In a robot's wrist, this shaft brings power from a belt pulley outside to a mitre gear inside, along the bend axis. Measured from the wrist centre, the gear has a 6 mm bore, its back at 21 mm and an M3 set screw at 17 mm. Its 20 teeth of module 1 mesh at 8.4 mm, at a mean radius of 8.4 mm. Two 8 × 16 × 5 bearings start at 24 and 43 mm, and a lip seal for a 10 mm shaft stands between 38 and 42 mm, with grease on its inner side. The pulley has an 8 mm bore, runs from 52 to 67 mm, has a set screw at 55 mm, and its belt pulls at 62.5 mm with up to 200 N. Expect 1 N·m at peak and 3000 rpm. Each robot has one, and 300 robots are built a year.

At 3000 rpm the lip seal would wear a groove into soft steel, so the shaft is C45, turned, with its seal land induction hardened to 55 HRC and ground together with the bearing seats.

The steps follow the parts on it. The 6 mm end ends in a shoulder at 21 mm, which sets the gear's place and so its mesh. The 10 mm middle, from 29 to 43 mm, carries the seal and gives both bearings a shoulder. The outer end is 8 mm and stops flush with the pulley at 67 mm.

The belt bends the shaft most in the middle of the outer bearing: 200 N × 17 mm on an 8 mm shaft gives 68 MPa. The gear bends the 6 mm end slightly more, at its shoulder: 1 N·m at a radius of 8.4 mm is 119 N on the teeth, and 119 N × 12.6 mm gives 71 MPa. The 1 N·m also twists that end with about 24 MPa, which makes 82 MPa together. Two flats, 0.5 mm deep, lie under the set screws, so burrs do not jam gear or pulley.

The part in CadQuery (millimetres):

```python
"""Cross shaft."""

import cadquery as cq

LEAD = 0.5  # lead-in chamfer

SERVO_SHAFT_L = 21
SHAFT_FLAT = 0.5  # under a set screw
FORK_Y = 46
WRIST_PULLEY_AT = 52
MITRE_BORE = 6
MITRE_BACK = 21
MITRE_SCREW = 17
PINION_D = 8
INNER_BEARING = 24
CROSS_BEARING = 43
B_688 = (8, 16, 5)
WRIST_PULLEY_HUB_L = 6


def steps(start, *lands):
    """A turned contour from start along +z through lands (diameter, end); every outside corner is chamfered."""
    points = []
    for k, (d, end) in enumerate(lands):
        r = d / 2
        before, after = ((d - lands[i][0]) / 2 if 0 <= i < len(lands) else 1 for i in (k - 1, k + 1))
        c = [min(LEAD, side / 2) for side in (before, after)]
        points += [(r - c[0], start), (r, start + c[0])] if before > 0 else [(r, start)]
        points += [(r, end - c[1]), (r - c[1], end)] if after > 0 else [(r, end)]
        start = end
    return points


def flat(d, z, length=5):
    """For a set screw, on the +x side of a shaft."""
    return (
        cq.Workplane("XY")
        .box(2 * SHAFT_FLAT, d + 4, length, centered=(False, True, True))
        .translate((d / 2 - SHAFT_FLAT, 0, z))
    )


CROSS_CLIP = CROSS_BEARING + B_688[2]
MITRE_TIP = MITRE_BACK - 11
SHAFT_END = FORK_Y + SERVO_SHAFT_L

outside = steps(
    MITRE_TIP,
    (MITRE_BORE - 0.02, MITRE_BACK),
    (PINION_D, INNER_BEARING + B_688[2]),
    (PINION_D + 2, CROSS_BEARING),
    (PINION_D, CROSS_CLIP + 2),
    (PINION_D - 0.02, SHAFT_END),
)

result = (
    cq.Workplane("XZ")
    .polyline([(0, MITRE_TIP), *outside, (0, SHAFT_END)])
    .close()
    .revolve(360, (0, 0), (0, 1))
    .cut(flat(MITRE_BORE, MITRE_SCREW, 4))
    .cut(flat(PINION_D, WRIST_PULLEY_AT + WRIST_PULLEY_HUB_L / 2, 4))
)
```
